Inside a 600 V busway's cable box, the two outer phases must spread from the duct's close pitch to their cable lugs. Design one conductor that serves both, left and right; 2,000 a year.

Datum: the duct wall's outer face and the middle phase, in mm.

- In the duct, each outer phase stands on edge, 20 from the middle one. It ends 286 out from the wall, where splice plates 80 high grip both faces over the last 36. The bar that it meets there is 6.35 thick.
- A moulded sheath holds it from the wall to 50 inside. The slot is 9 x 83, and the conductor wears a 1 mm sleeve there.
- At its lug, the conductor's middle is 78 from the middle phase. The lug lies on the outer face, from 130 to 206 inside. Two M12 bolts pass at 146, 44.45 apart in height.

It carries 800 A, rising 55 K at most. A 50 kA fault pushes neighbours at 20 pitch apart with about 47 N a mm.

A flat bar of 6.35 x 80 matches the bar across the joint, so the splice plates close evenly, and with its sleeve it fits the slot. Its 500 mm² carry 800 A at 1.6 A/mm². In 6101-T6 that loses 800² x 0.08 mΩ = 51 W a metre when hot.

The bar must move 58 sideways between the sheath's end and the lug, which are 80 apart. Two flatwise bends of 50 degrees, with a radius of 26 on the middle line, take 73 of that. They leave about 4 straight before the first bend and 3 between the second and the lug, so the lug lies on a flat face.

The bar is symmetrical about its mid-height. Turned over, the same piece steps out to the other side.

Two 14.3 mm holes take the lug's M12 bolts. The piece is bent, drilled and then tinned, to protect both contact ends from oxide. By estimate a fault stresses it to about 170 MPa, its yield point; that has to be tested.

The part in FreeCAD (millimetres):

```python
"""Outer terminal.

The origin is on the duct wall's outer face, at mid-height of the bar and in the middle of its own phase in the duct,
so the middle phase lies at x = -20. +y points out along the duct, and -y into the box.
"""

import math
import FreeCAD as App
import Part
from FreeCAD import Vector

NEAR_JOINT = 310
BAR_T, BAR_H, BAR_R = 6.35, 80, 3  # 500 mm2 of aluminium, 1.6 A/mm2
BAR_PITCH = 20
BAR_SETBACK = 24  # the bar's end from the middle of the splice plates, which is at NEAR_JOINT
FAN_Y, FAN_ANGLE, FAN_SPREAD, FAN_R = -66, 50, 78, 26
FAN_SHIFT = FAN_SPREAD - BAR_PITCH
OUTER_END = -206
NEMA_PITCH, NEMA_HOLE = 44.45, 14.3  # NEMA two-hole pad
LUG_BOLT_Y = 60  # from the lug's mouth
SIDES = (-1, 1)


def bar_section(y):
    x, z = BAR_T / 2, BAR_H / 2
    xi, zi = x - BAR_R, z - BAR_R
    k = BAR_R * math.sqrt(0.5)

    def line(a, b):
        return Part.LineSegment(Vector(a[0], y, a[1]), Vector(b[0], y, b[1])).toShape()

    def arc(a, b, c):
        return Part.Arc(*[Vector(p[0], y, p[1]) for p in (a, b, c)]).toShape()

    return Part.Wire([
        line((-xi, -z), (xi, -z)),
        arc((xi, -z), (xi + k, -zi - k), (x, -zi)),
        line((x, -zi), (x, zi)),
        arc((x, zi), (xi + k, zi + k), (xi, z)),
        line((xi, z), (-xi, z)),
        arc((-xi, z), (-xi - k, zi + k), (-x, zi)),
        line((-x, zi), (-x, -zi)),
        arc((-x, -zi), (-xi - k, -zi - k), (-xi, -z)),
    ])


FAN_RUN = FAN_SHIFT / math.tan(math.radians(FAN_ANGLE))


def fan_path(start, end):
    """The middle line of an outer terminal bar, which steps out toward +x."""
    angle = math.radians(FAN_ANGLE)
    centre_y = FAN_Y + FAN_R * math.tan(angle / 2)
    # the two bends are half a turn apart about the middle of the slanted run
    first = [Vector(FAN_R * (1 - math.cos(a)), centre_y - FAN_R * math.sin(a), 0)
             for a in (0, angle / 2, angle)]
    second = [Vector(FAN_SHIFT - p.x, 2 * FAN_Y - FAN_RUN - p.y, 0) for p in reversed(first)]
    return Part.Wire([
        Part.LineSegment(Vector(0, start, 0), first[0]).toShape(),
        Part.Arc(*first).toShape(),
        Part.LineSegment(first[2], second[0]).toShape(),
        Part.Arc(*second).toShape(),
        Part.LineSegment(second[2], Vector(FAN_SHIFT, end, 0)).toShape(),
    ])


def nema_holes(end):
    return [(end + LUG_BOLT_Y, s * NEMA_PITCH / 2) for s in SIDES]


TERMINAL_START = NEAR_JOINT - BAR_SETBACK

bar = fan_path(TERMINAL_START, OUTER_END).makePipeShell([bar_section(TERMINAL_START)], True, False)
for y, z in nema_holes(OUTER_END):
    bar = bar.cut(Part.makeCylinder(NEMA_HOLE / 2, 2 * BAR_T, Vector(FAN_SHIFT - BAR_T, y, z), Vector(1, 0, 0)))

result = bar.removeSplitter()
Part.show(result)
```
